Please lay out the panel that carries a robot's electronics, ten a year. Datum: deck top, robot's centre line, and the back face of a 40 mm slot post centred 69 mm left. The deck has M6 threads 20 mm behind that face, 90 left and 80 right.

Units go on the rear (width × height, mm): wheel controller 84 × 116, lift driver 76 × 100, two contactors 40 × 44, relay and resistor 18 × 40 each, safety relay 66 × 100, computer 104 × 117, reader 85 × 130, two arm drivers 52 × 96. Each has M3 holes 6 mm above and below, on its middle line, but 3 right of it on the lift driver, 9 left on the computer and 19 right on the arm drivers. Boards of 116 × 150 and 92 × 110 have holes 5 mm in from their edges, one in each corner, and the larger has two more at half its height.

A cable comb needs M3 threads in front, 42 and 58 right, 648 up. Stay within 126 left, 118 right and 680 up. The load is 3 kg and 60 W, without a fan.

Thirteen units have to share one upright face and lose their heat without a fan, so the tray is a single sheet of 3 mm 5052. It is 240 mm wide and reaches 663 mm above the deck. Its two sides come to about 0.31 m²; bare aluminium hardly radiates and sheds only some 5 W/m²K in still air, so 60 W warms it by some 40 K, still to be tested because the units cover part of it. Should a unit pass its rated temperature in that test, the sheet's front, where no unit sits, is to be painted except where it lies on the post, since paint radiates far better. The rear stays bare, so that the drivers' cases are electrically bonded to it and cooled through it.

Flanges 24 mm deep down both edges stiffen it. They start 16 mm above the deck, which leaves room to bend the foot back at the bottom: 212 mm wide, 30 mm deep, with two M6 holes. Two more M6 holes, 173 and 633 mm up, hold it to the post.

The units need no nuts: 34 M3 threads are tapped straight into the sheet, six turns each. Over the post, the units' holes are set so that the screws end in its slot. A jig places them all.

CAD program (build123d, mm):

```python
"""Electronics tray."""

from collections import namedtuple
from functools import cache
from build123d import *

UP = (0, 0, 1)
DOWN = (0, 0, -1)
BACK = (1, 0, 0)
FRONT = (-1, 0, 0)
RIGHT = (0, 1, 0)
BOTH = (1, -1)
PITCH = {3: 0.5, 4: 0.7, 5: 0.8, 6: 1, 8: 1.25, 10: 1.5}  # ISO metric coarse
CLEARANCE = {3: 3.4, 4: 4.5, 5: 5.5, 6: 6.6, 8: 9, 10: 11}  # ISO 273 medium
SINK = 2.24
PLATE, SHEET, BEND_R = 6, 3, 4
DECK_Z = 231
DECK_TOP = DECK_Z + PLATE
UPRIGHT = 40
UPRIGHT_X = (-70, 66)
UPRIGHT_Y = -69
COMB_X = 56
LOOP_Y = (28, 98)
LOOP_TOP_Z = 885
TRAY_X, TRAY_Y, TRAY_TOP, TRAY_FLANGE, TRAY_FOOT = UPRIGHT_X[1] + UPRIGHT / 2, (-125, 115), 900, 24, 30
TRAY_FIXINGS_Z, TRAY_FEET_Y = (410, 870), (-90, 80)
Unit = namedtuple("Unit", "y z wide high deep plugs aside", defaults=[0])  # screws over the upright stand aside, to end in its slot
UNITS = {
    "Wheel controller": Unit(-68, 330, 84, 116, 30, 7),
    "Lift driver": Unit(-72, 482, 76, 100, 34, 6, 3),
    "First contactor": Unit(-8, 448, 40, 44, 44, 3),
    "Second contactor": Unit(-8, 516, 40, 44, 44, 3),
    "Precharge relay": Unit(23, 450, 18, 40, 40, 2),
    "Precharge resistor": Unit(23, 516, 18, 40, 16, 2),
    "Safety relay": Unit(68, 482, 66, 100, 44, 13),
    "Computer": Unit(-60, 622, 104, 117, 40, 6, -9),
    "RFID reader": Unit(58, 628, 85, 130, 31, 4),
    "Lower arm driver": Unit(-88, 772, 52, 96, 24, 4, 19),
    "Upper arm driver": Unit(-28, 772, 52, 96, 24, 4, 19),
}
UNIT_FLANGE = 4
BOARD_T = 1.6
BOARD_INSET = 5
BOARDS = {"Power board": (46, 338, 116, 150), "Sensor board": (56, 772, 92, 110)}  # y, z, wide, high


def at(x=0, y=0, z=0, way=UP, x_dir=None):
    """A place whose z axis points along way."""
    return Plane((x, y, z), x_dir=x_dir, z_dir=way).location


def bent(points, thick, radius, plane):
    """The section of a bent sheet, from the corners of its middle line."""
    with BuildSketch(plane) as sketch:
        with BuildLine():
            FilletPolyline(*points, radius=radius + thick / 2)
        trace(line_width=thick)
    return sketch.sketch


Holes = namedtuple("Holes", "kind size spots depth way blind recess", defaults=(PLATE, DOWN, False, 0))


def hole_d(holes):
    return CLEARANCE[holes.size] if holes.kind in ("clear", "sunk") else holes.size


def drill(*groups):
    down = (Align.CENTER, Align.CENTER, Align.MIN)
    for holes in groups:
        with Locations(*[at(*spot, holes.way) for spot in holes.spots]):
            Cylinder(hole_d(holes) / 2, holes.depth, align=down, mode=Mode.SUBTRACT)
            if holes.kind == "sunk":
                head = SINK * holes.size / 2 + holes.recess
                Cone(head, 1, head - 1, align=down, mode=Mode.SUBTRACT)
            if holes.kind == "tap" and holes.blind:
                Cylinder((holes.size - PITCH[holes.size]) / 2, holes.depth + 3 * PITCH[holes.size], align=down, mode=Mode.SUBTRACT)


COMB_HIGH = 14
LOOP_COMB_HOLES = Holes("clear", 3, [(TRAY_X - COMB_X - PLATE, y, COMB_HIGH / 2) for y in (14, 30)], way=BACK)


def unit_holes(name):
    unit = UNITS[name]
    return Holes("clear", 3, [(unit.aside, s * (unit.high / 2 + 6), UNIT_FLANGE) for s in BOTH], UNIT_FLANGE)


def board_holes(name):
    _, _, wide, high = BOARDS[name]
    rows = (1, 0, -1) if high > 120 else BOTH
    return Holes("plain", 3.2, [(s * (wide / 2 - BOARD_INSET), t * (high / 2 - BOARD_INSET), BOARD_T) for s in BOTH for t in rows], BOARD_T)


TRAY_TO_UPRIGHT = Holes("clear", 6, [(SHEET, UPRIGHT_Y, z - DECK_TOP) for z in TRAY_FIXINGS_Z], SHEET, FRONT)
TRAY_TO_DECK = Holes("clear", 6, [(TRAY_FOOT - 10, y, SHEET) for y in TRAY_FEET_Y], SHEET)
TRAY_HOLES = [TRAY_TO_UPRIGHT, TRAY_TO_DECK,
              Holes("tap", 3, [(SHEET, unit.y + u, unit.z + v - DECK_TOP) for name, unit in UNITS.items() for u, v, _ in unit_holes(name).spots]
                    + [(SHEET, LOOP_Y[0] + y, LOOP_TOP_Z - DECK_TOP) for _, y, _ in LOOP_COMB_HOLES.spots], SHEET, FRONT),
              Holes("tap", 3, [(SHEET, y + u, z + v - DECK_TOP) for name, (y, z, _, _) in BOARDS.items() for u, v, _ in board_holes(name).spots], SHEET, FRONT)]


@cache
def make_electronics_tray():
    mid, (left, right), start, top = SHEET / 2, TRAY_Y, 16, TRAY_TOP - DECK_TOP
    with BuildPart() as part:
        extrude(bent([(TRAY_FLANGE, left + mid), (mid, left + mid), (mid, right - mid), (TRAY_FLANGE, right - mid)], SHEET, BEND_R, Plane.XY.offset(start)), top - start, UP)
        extrude(bent([(TRAY_FOOT, mid), (mid, mid), (mid, start + 5)], SHEET, BEND_R, Plane.XZ.offset(-left - 14)), right - left - 28, RIGHT)
        drill(*TRAY_HOLES)
    return part.part


result = make_electronics_tray()
```
